- Two identical seals close the battery compartment of an outdoor robot: one under its hinged lid, one between the compartment's flange and the deck.
- Under the lid it lies in a groove centred on the seal line: inner edge 187 × 283 mm with 8.5 mm corners, outer edge 197 × 293 mm.
- Under the deck it lies on a flat flange that reaches out to 198 × 294 mm.
- In both places the faces stand 2.2 mm apart when closed.
- The lid's latches also press on the batteries, so the seal may take no more than about 150 N.
- Water jets to IP66, sun, traces of battery acid; the lid is opened often.
- Needed: 60 a year.

The low closing force decides the material. Solid rubber would need far more than 150 N over a line nearly a metre long, so I use soft closed-cell EPDM foam of grade 2A1, which also stands up to weather and acid.

The sheet is 3 mm thick. Closed to 2.2 mm it is squeezed by 27%. The ring is 4 mm wide and about 940 mm round, some 3,800 mm². At the 14 to 35 kPa that this grade takes for a quarter's squeeze, that makes 50 to 130 N.

The inner edge is 188 × 284 mm with 9 mm corners, which leaves 0.5 mm on each side of the groove for the foam to spread. A laser cuts each gasket in one piece, so there is no joint to leak at a corner, and 60 a year need no cutting die. It is glued to one face.

The model, in build123d:

```python
"""Lid gasket. Closed-cell EPDM foam of grade 2A1, squeezed by a quarter with 100 N: one in the lid's groove, one between the battery box and the deck."""

import math
from build123d import *

SEAL_LINE = (94, 9, 293, 9)
GASKET_T = 3
GASKET_W = 4


def outline(points, radius=0):
    """A polygon; a third number in a point, or radius, rounds that corner."""
    corners, runs = [Vector(p[0], p[1]) for p in points], []
    for k, p in enumerate(points):
        r, here = p[2] if len(p) > 2 else radius, corners[k]
        a, b = (corners[k - 1] - here).normalized(), (corners[(k + 1) % len(points)] - here).normalized()
        half = math.acos(max(-1, min(1, a.dot(b)))) / 2
        runs.append([here + a * (r / math.tan(half)), here + (a + b).normalized() * (r / math.sin(half) - r), here + b * (r / math.tan(half))] if r and half < 1.56 else [here])
    edges = []
    for run, after in zip(runs, runs[1:] + runs[:1]):
        edges += [Edge.make_three_point_arc(*run)] if len(run) > 1 else []
        edges += [Edge.make_line(run[-1], after[0])] if (run[-1] - after[0]).length > 1e-6 else []
    return Face(Wire(edges))


def span(x0, x1, y0, y1, radius=0):
    return outline([(x0, y0), (x1, y0), (x1, y1), (x0, y1)], radius)


def pad(sketches, z0, z1, place=Location(), mode=Mode.ADD):
    faces = [place * Pos(0, 0, z0) * s for s in (sketches if isinstance(sketches, list) else [sketches])]
    extrude(faces, z1 - z0, dir=Plane(place).z_dir, mode=mode)


def opening(line, grow=0):
    half, front, rear, corner = line
    return span(-half - grow, half + grow, front - grow, rear + grow, corner + grow)


with BuildPart() as gasket:
    pad(opening(SEAL_LINE, GASKET_W) - opening(SEAL_LINE), 0, GASKET_T)

result = gasket.part
```
